A safety scanner looks out of a robot's nose through a slot, and this panel closes the robot's inside below the slot on the left. The scanner's light plane is 160 mm above the ground and must stay clear. Its body ends 40 mm from the centre line. From there the hood's opening has its lower edge at 118 mm height as far as 62 mm out, rises to 146 mm at 95 mm out, and runs on level. Behind, a sheet wall stands 374 mm ahead of the axle as far as 135 mm out, then slants back to 342 mm at 297 mm out. In front is the hood's bowed inner face. A lamp's 4 mm cable is clipped to the hood and climbs 300 mm out and 340 mm ahead of the axle, just outside the wall's end, so it passes this panel's outer end as the hood slides on from the front. An M5 screw in the wall's foot, 115 mm out and 386 mm ahead, is tightened from above, through this panel. The right side needs a mirror image; 300 a year of each.

The panel's top face continues the lower edge of the hood's opening, so there is no ledge for dust or water to collect behind. Two bends do it. A strip beside the scanner lies at 118 mm, a slope climbs 28 mm over 33 mm, and the rest lies level at 146 mm, 14 mm under the light plane.

I use 2 mm aluminium 5052, laser-cut and bent, which tacks easily to the wall behind. The rear edge follows the wall's kink closely. The front edge is cut to the hood's bow but stops about 2 mm short, so the hood can slide on without catching. The outer end is cut straight at 291 mm out, to let the lamp's cable pass. By itself, the panel therefore doesn't close the inside fully: beside the hood a wedge 32 mm long stays open, 2 mm wide in front and 16 mm at the wall, and water from the slot could drop through it. A panel that filled it would stand in the cable's way. So I ask the hood's designer for a wedge of 6 mm closed-cell foam of that size, glued to the hood's inside with the top at 146 mm, and for its mirror image on the right. It slides on with the hood, along the panel's straight end, and ends just ahead of the cable.

An 11 mm hole lies straight above the wall's foot screw and lets its 8.5 mm head and the driver through. The mirror-image panel is the same flat blank, bent the other way.

The model, in FreeCAD:

```python
"""Left tunnel floor."""

import math
import FreeCAD as App
import Part
from FreeCAD import Vector

LENGTH, WIDTH, CORNER, BOW = 950, 650, 135, 750  # over the bumpers; radii of corners and bowed ends
SHELL_IN = 8
SHELL_LOW = 66
SHELL_TOP = 232
WALL = 3
DRAFT = 1.5  # the covers' walls lean in to leave the forming tool
SLOT_LOW = 146
SLOT_TOP = 174
POCKET_LOW, POCKET_TOP_X, POCKET_LOW_X = 118, 95, 62
SHEET_T = 2
TUNNEL_Y = -373
TUNNEL_KINK = 135
TUNNEL_END = (297, -341)
TUNNEL_BOLTS = [(-115, -386), (115, -386)]
SCANNER = 80


def sin(a):
    return math.sin(math.radians(a))


def cos(a):
    return math.cos(math.radians(a))


CORNER_X = WIDTH / 2 - CORNER
BOW_Y = LENGTH / 2 - BOW
CORNER_Y = BOW_Y + math.sqrt((BOW - CORNER) ** 2 - CORNER_X ** 2)
BOW_ANGLE = math.degrees(math.asin(CORNER_X / (BOW - CORNER)))


def inset_at(z):
    """How far the covers' outside lies within the bumper's outline at that height."""
    return SHELL_IN + (z - SHELL_LOW) * sin(DRAFT) / cos(DRAFT)


def holes(shape, d, depth, places):
    """Plain holes that run down the z of each place."""
    return shape.cut([Part.makeCylinder(d / 2, depth, p - Vector(0, 0, depth)) for p in places])


def outline(points):
    """A polygon."""
    corners = [Vector(x, y, 0) for x, y in points]
    return Part.Face(Part.makePolygon(corners + corners[:1]))


def folded(line, t, radius):
    """The section of bent sheet along a middle line in an XZ plane, with that inside radius."""
    ways = [(b - a).normalize() for a, b in zip(line, line[1:])]
    lefts = [Vector(-w.z, 0, w.x) for w in ways]
    middle = radius + t / 2
    sides = []
    for off in (t / 2, -t / 2):
        side_edges = []
        last = line[0] + lefts[0] * off
        for k, corner in enumerate(line[1:-1]):
            a, b = ways[k], ways[k + 1]
            turn = math.copysign(1, -a.cross(b).y)
            run = middle * math.tan(a.getAngle(b) / 2)
            start = corner - a * run + lefts[k] * off
            end = corner + b * run + lefts[k + 1] * off
            centre = corner - a * run + lefts[k] * (turn * middle)
            mid = centre + (corner - centre).normalize() * (middle - turn * off)
            side_edges.append(Part.LineSegment(last, start).toShape())
            side_edges.append(Part.Arc(start, mid, end).toShape())
            last = end
        side_edges.append(Part.LineSegment(last, line[-1] + lefts[-1] * off).toShape())
        sides.append(side_edges)
    first, last = [Part.LineSegment(p + left * (t / 2), p - left * (t / 2)).toShape()
                   for p, left in ((line[0], lefts[0]), (line[-1], lefts[-1]))]
    return Part.Face(Part.Wire([*sides[0], last, *sides[1][::-1], first]))


def plan(inset):
    """The robot's outline from above, that far within the bumpers."""
    r = CORNER - inset
    x, y = CORNER_X + r * sin(BOW_ANGLE), CORNER_Y + r * cos(BOW_ANGLE)
    half = (90 - BOW_ANGLE) / 2
    mx, my = CORNER_X + r * cos(half), CORNER_Y + r * sin(half)
    edges = []
    for k in (1, -1):
        low, high = Vector(k * (CORNER_X + r), -k * CORNER_Y, 0), Vector(k * (CORNER_X + r), k * CORNER_Y, 0)
        right, left = Vector(k * x, k * y, 0), Vector(-k * x, k * y, 0)
        edges += [
            Part.LineSegment(low, high).toShape(),
            Part.Arc(high, Vector(k * mx, k * my, 0), right).toShape(),
            Part.Arc(right, Vector(0, k * (BOW_Y + BOW - inset), 0), left).toShape(),
            Part.Arc(left, Vector(-k * mx, k * my, 0), Vector(-k * (CORNER_X + r), k * CORNER_Y, 0)).toShape(),
        ]
    return Part.Face(Part.Wire(edges))


def tunnel_line(shift=0):
    (x, y), kink = TUNNEL_END, TUNNEL_KINK
    return [(-x, y + shift), (-kink, TUNNEL_Y + shift), (kink, TUNNEL_Y + shift), (x, y + shift)]


def tunnel_plan(shift):
    """From the tunnel's back wall out to the hood."""
    face = plan(inset_at(SLOT_TOP) + WALL + 1)
    face = face.common(outline([*tunnel_line(shift), (TUNNEL_END[0], -LENGTH), (-TUNNEL_END[0], -LENGTH)][::-1]))
    x = TUNNEL_END[0] - 6  # the lamp's cable passes this straight end; the wedge beside it needs foam on the hood
    face = face.common(outline([(-x, -LENGTH), (x, -LENGTH), (x, LENGTH), (-x, LENGTH)]))
    return face.Faces[0]


side = 1

high, low = SLOT_LOW - SHEET_T / 2, POCKET_LOW - SHEET_T / 2
line = [Vector(side * x, -LENGTH, z)
        for x, z in ((SCANNER / 2 + 1, low), (POCKET_LOW_X, low), (POCKET_TOP_X, high), (WIDTH / 2, high))]
part = folded(line, SHEET_T, SHEET_T).extrude(Vector(0, 2 * LENGTH, 0))
part = part.common(tunnel_plan(-SHEET_T / 2 - 0.05).extrude(Vector(0, 0, SHELL_TOP)))
part = holes(part, 11, SHEET_T, [Vector(x, y, SLOT_LOW) for x, y in TUNNEL_BOLTS])

result = part.removeSplitter()
Part.show(result)
```
